Two of these hang a plate with a pinion motor under the fixed seat of a turret's bearing, and so set where the pinion meets its gear. Seat and plate face each other 29 mm apart. At each pillar both have a socket 10 mm across and 3 mm deep, with a clearance hole for an M5 screw behind it. The pillars stand 93 and 83 mm from the turret's axis; the gear, which turns about that axis between seat and plate, reaches out to 69 mm. The gear teeth push the plate sideways with up to 270 N, of which one pillar may take 185 N. Damp air reaches the place. 60 a year.

Position matters more than strength here, because any sideways play shifts the gear mesh. Screws alone would leave the play of their clearance holes. Each end therefore has a spigot of 9.94 mm, 2.5 mm long so that it never bottoms in its socket, and the shoulders set the 29 mm.

A 14 mm body leaves a 2 mm shoulder round the spigot and clears the gear by about 7 mm. With 185 N the bending moment is 185 × 14.5 mm = 2.7 N m, about 10 MPa, and the pillar bends by about 0.001 mm, so it is strong and stiff enough by a wide margin.

It is turned from 303 bar, which cuts freely and needs no coating that would spoil the spigots' fit. Each end is tapped M5, 11 mm deep. The two drillings stop nearly 5 mm apart, so the middle stays solid.

CAD program (OpenSCAD, mm):

```openscad
// Motor pillar.

$fn = 96;

SIDES = [1, -1];
PITCH = 0.8;  // ISO metric coarse, M5
DECK_Z = 388;
PEDESTAL_H = 44;
SEAT_T = 6;
SEAT_REGISTER = 2;
MOTOR_PLATE_T = 5;
MOTOR_GASKET = [3, 2];
PILLAR_D = 14;
PILLAR_END = 10;
PILLAR_END_L = 2.5;
PEDESTAL_Z = DECK_Z + PEDESTAL_H;
MOTOR_Z = DECK_Z + MOTOR_GASKET[1];
eps = 0.01;

// A blind tapped hole from z = 0 down, drilled three pitches deeper.
module tapped(d, depth, pitch = PITCH) {
    core = (d - pitch) / 2;
    floor_z = -depth - 3 * pitch;
    rotate_extrude()
        polygon([
            [0, eps], [d / 2, eps], [d / 2, -depth], [core, -depth],
            [core, floor_z], [0, floor_z - 0.6 * core]
        ]);
}

PILLAR_L = PEDESTAL_Z - SEAT_T - SEAT_REGISTER - MOTOR_Z - MOTOR_PLATE_T;
PILLAR_TAP = 11;
half = PILLAR_L / 2;
screw = 5;
edge = 0.3;      // chamfer on the body
end_edge = 0.5;  // chamfer on the ends

r = PILLAR_END / 2 - 0.03;
top = half + PILLAR_END_L;

// The upper half of the half section (radius, z), from the body to the axis.
side = [
    [PILLAR_D / 2, half - edge],
    [PILLAR_D / 2 - edge, half],
    [r, half],
    [r, top - end_edge],
    [r - end_edge, top],
    [0, top]
];

difference() {
    rotate_extrude()
        polygon(concat(
            side,
            [for (i = [len(side) - 1 : -1 : 0]) [side[i][0], -side[i][1]]]
        ));
    for (s = SIDES)
        translate([0, 0, s * top])
            rotate([s > 0 ? 0 : 180, 0, 0])
                tapped(screw, PILLAR_TAP);
}
```
